- One sheet of one tooth in a twelve-tooth servo motor stator. Each tooth is stacked 72 mm high and wound on its own; then twelve close into a ring.
- Datum: motor axis, with the tooth along x.
- Frame bore 91.96. The closed ring must be 0.16 larger, for a shrink fit.
- Rotor: 47.2 over its wrap, 46.8 over the magnets.
- Frame key: 5 wide, reaching in to radius 44.8.
- A plastic saddle at each end of the stack locates with a 2 mm peg at radius 43.
- Coil: 19 turns of wire, 1.5 over the enamel.
- Eight poles at up to 5000 rpm: the field alternates at 333 Hz.
- Peak torque 19.1 N m over the whole ring.
- 20.7 million a year.

At 333 Hz the core must be thin sheet, and at this number only a fast press will do. I use 0.5 mm M400-50A with bonding varnish, 144 sheets to a stack.

The tooth is 7.5 wide. Its flux splits both ways in the yoke, which therefore needs at least 3.75 and has 4.3 at the joints. The tip widens to 10.8, leaving 1.7 mm between neighbours at the bore. No winding needle would pass that, but here the sides are open while winding. The 48 bore leaves 0.4 mm to the rotor's wrap.

A round tongue of 1.6 on one side slides into a groove of 1.64 on the next piece. Each joint face stands 0.016 proud. Over 24 faces that enlarges the 92 ring to 92.12, which makes the shrink fit.

Every piece has the 5.1 keyway, so all are alike; it also holds the stack in the winding machine.

The model, in build123d:

```python
"""Stator lamination. One T, with a tongue and a groove for its neighbours; the keyway in its back also holds it in the winding machine."""

import math
from build123d import *

PLAY = 0.04  # the groove's diameter over the tongue's
SHRINK, SEAT_UNDER = 0.16, 0.04  # the closed stator measures 92.12 and its seat 91.96; the grip lasts to 155 C
STATOR_KEY = (5, 14)
STATOR_KEY_FLOOR = 44.8
STATOR_D = 92
STATOR_BORE = 48
LAMINATION_T = 0.5
TEETH, TOOTH_W, TIP_W, TIP_TO, FLANK_FROM, YOKE_FROM, SLOT_R = 12, 7.5, 10.8, 24.2, 25.6, 40.3, 0.5
TONGUE_AT, TONGUE_R = 43.9, 0.8
TOOTH_PITCH = 360 / TEETH
PEG_X = 43
PEG_D = 2


def polar(r, degrees):
    return r * math.cos(math.radians(degrees)), r * math.sin(math.radians(degrees))


def outline(corners):
    """A flat face through (x, y) corners; a third number rounds that corner."""
    with BuildSketch() as flat:
        Polygon(*[c[:2] for c in corners], align=None)
        for radius in sorted({c[2] for c in corners if len(c) > 2}):
            fillet([v for v in flat.vertices() if any(c[2:] == (radius,) and math.dist(c[:2], (v.X, v.Y)) < 1e-6 for c in corners)], radius)
    return flat.sketch


def patch(x0, x1, y0, y1, radius):
    return outline([(x0, y0, radius), (x1, y0, radius), (x1, y1, radius), (x0, y1, radius)])


def discs(spots, d):
    with BuildSketch() as flat:
        with Locations(*spots):
            Circle(d / 2)
    return flat.sketch


SLOT_LINE = math.tan(math.radians(TOOTH_PITCH / 2))
JOINT_PROUD = math.pi * (SHRINK - SEAT_UNDER) / (2 * TEETH)  # on each joint face: it makes the closed ring larger by the rest of the shrink fit

out, key = STATOR_D / 2 + 1, STATOR_KEY[0] / 2 + 0.05
side = [(STATOR_BORE / 2 - 2, TIP_W / 2), (TIP_TO, TIP_W / 2), (FLANK_FROM, TOOTH_W / 2), (YOKE_FROM, TOOTH_W / 2, SLOT_R), *[(x, x * SLOT_LINE + JOINT_PROUD) for x in (YOKE_FROM, out)]]
with BuildPart() as lamination:
    with BuildSketch():
        add(outline(side + [(x, -y, *r) for x, y, *r in reversed(side)]))
        Circle(STATOR_D / 2, mode=Mode.INTERSECT)
        Circle(STATOR_BORE / 2, mode=Mode.SUBTRACT)
        add(discs([polar(TONGUE_AT, TOOTH_PITCH / 2)], 2 * TONGUE_R))
        add(discs([polar(TONGUE_AT, -TOOTH_PITCH / 2)], 2 * TONGUE_R + PLAY), mode=Mode.SUBTRACT)
        add(discs([(PEG_X, 0)], PEG_D + 0.1), mode=Mode.SUBTRACT)
        add(patch(STATOR_KEY_FLOOR, out, -key, key, 0.25), mode=Mode.SUBTRACT)
    extrude(amount=LAMINATION_T)

result = lamination.part
```
